At both ends of its travel a lifting ram must land on polyurethane buffers. Design the piece under the ram that meets them. We need 150 a year.

Datum: the ram's lower end face, midway between its two M10 threads, which are 15 mm either side (y).
- The end face is 50 mm wide in y.
- Two lower buffers, 30 mm in diameter, stand below at x = 3, y ±20.
- Two upper buffers, 20 mm in diameter, hang above at x = 0, y ±38.
- A guide rail beside the ram, from x = 14.5 outward, projects 12 mm below the end face.
- The ram runs inside a welded column. Its walls are at y = ±50 and x = -17, with 5 mm weld beads in the corners.

The drive can push up with 9,000 N, shared by the two upper buffers. Downward, 314 kg arrives at 200 mm/s.

The upper buffers lie outside the ram's width and the lower ones beneath it, so a single cross-bar can serve both: its ends meet the upper pair, its underside the lower pair.

It is 90 mm long, which leaves 5 mm to each column wall and clears the weld beads. At 28 mm wide it passes the guide rail by 0.5 mm.

The upward push sets the thickness. Each end takes 4,500 N, 23 mm from its screw. Counting only the 14.3 mm above the countersink and the 17 mm beside the hole, bending stress is 4,500 x 23 x 6 / (17 x 14.3²) = 179 MPa. A 20 mm bar of C45 takes that with margin.

The lower buffers overlap the two M10 screws, so these are countersunk from below and leave a flat landing face. The bar is sawn from bright flat, drilled in a jig and blackened.

The model, in CadQuery:

```python
"""Z stop. A cross-bar under the rack; at each end of the stroke it meets two buffers, one on either side.

The rack is the ram. The brief's datum stands at x = 41, y = 0, z = -388 here; the axes point the same way.
"""

import cadquery as cq

z_rack_span = (-388, 234)
z_stop_x = 41
z_stop_size = (28, 90, 20)
CLEARANCE = {4: 4.5, 5: 5.5, 6: 6.6, 8: 9, 10: 11, 12: 13.5, 16: 17.5}

m = 10
end_screws = (-15, 15)
z_stop_under = z_rack_span[0] - z_stop_size[2]

result = (
    cq.Workplane("XY", origin=(z_stop_x, 0, z_stop_under))
    .box(*z_stop_size, centered=(True, True, False))
    .faces("<Z")
    .workplane()
    .pushPoints([(0, y) for y in end_screws])
    .cskHole(CLEARANCE[m], 2.24 * m, 90)  # ISO 10642
)
```
